Used pipette tips are pushed off by a sleeve round the probe. The push comes from a striker screw beside the probe, and this part joins the two.

What it has to do:
- hold the aluminium sleeve, whose bore is 5.2 mm and whose upper neck is 6.63 mm across and 6 mm long above an 8 mm shoulder;
- take the M3 striker screw, parallel to the sleeve, 29 mm to one side;
- pass on up to 35 N from screw to sleeve;
- rise 11 mm with the sleeve when a tip is picked up. The holder's underside is 17 mm above the sleeve's shoulder;
- pass its neighbours: four of these stand side by side at 9 mm pitch.

Indoor laboratory air, occasional splashes. 600 a year.

With 17 mm of height and 11 mm of stroke, 6 mm is left for thickness, and the bar uses all of it. The 9 mm pitch limits the width; 8.6 mm leaves 0.4 mm between neighbours.

The push acts 29 mm off the sleeve's axis, so the bar bends. The weakest section is beside the sleeve's hole, where two walls of 1 mm remain: 35 x 29 / (2 x 6² / 6) is 85 MPa at most from bending. That alone rules out a bar of acetal or nylon at this size. The sleeve's press fit stretches the same walls: reckoned as a ring 8.6 mm across, 0.03 mm of interference presses with about 39 MPa and puts about 150 MPa into them. Together that is about 235 MPa, against about 275 MPa yield for 6061-T6: it holds, with little to spare.

It is milled from plate, with 3 mm corner radii, and anodised black against splashes. The sleeve's hole is reamed 6.6 mm for a press fit on the 6.63 mm neck, which saves a screw where there is no room for one. It is reamed after anodising: a coat of 0.01 mm would tighten the fit by a third, and take the thin walls to yield. The striker's M3 thread runs through the full 6 mm, twice its diameter. The bar's other end runs 14 mm past the sleeve's axis.

The model, in CadQuery:

```python
"""Ejector bar: the sleeve's axis is at x = -2, y = 0, its shoulder at z = 367, and z points up."""

import cadquery as cq

TIP_X = -2
EJECT = 11
BLOCK_T = 8.8
HOLDER_Z = 384
EJECTOR_X = -31
SLEEVE_Z = (321, 367)

w = BLOCK_T / 2 - 0.1
length = (TIP_X + 14) - (EJECTOR_X - 4)
thickness = HOLDER_Z - EJECT - SLEEVE_Z[1]

bar = (
    cq.Workplane("XY", origin=(EJECTOR_X - 4, 0, SLEEVE_Z[1]))
    .box(length, 2 * w, thickness, centered=(False, True, False))
    .edges("|Z")
    .fillet(3)
    .faces(">Z")
    .workplane(origin=(0, 0, 0))
    .pushPoints([(TIP_X, 0)])
    .hole(6.6)
    .faces(">Z")
    .workplane(origin=(0, 0, 0))
    .pushPoints([(EJECTOR_X, 0)])
    .hole(3)
)

result = bar
```
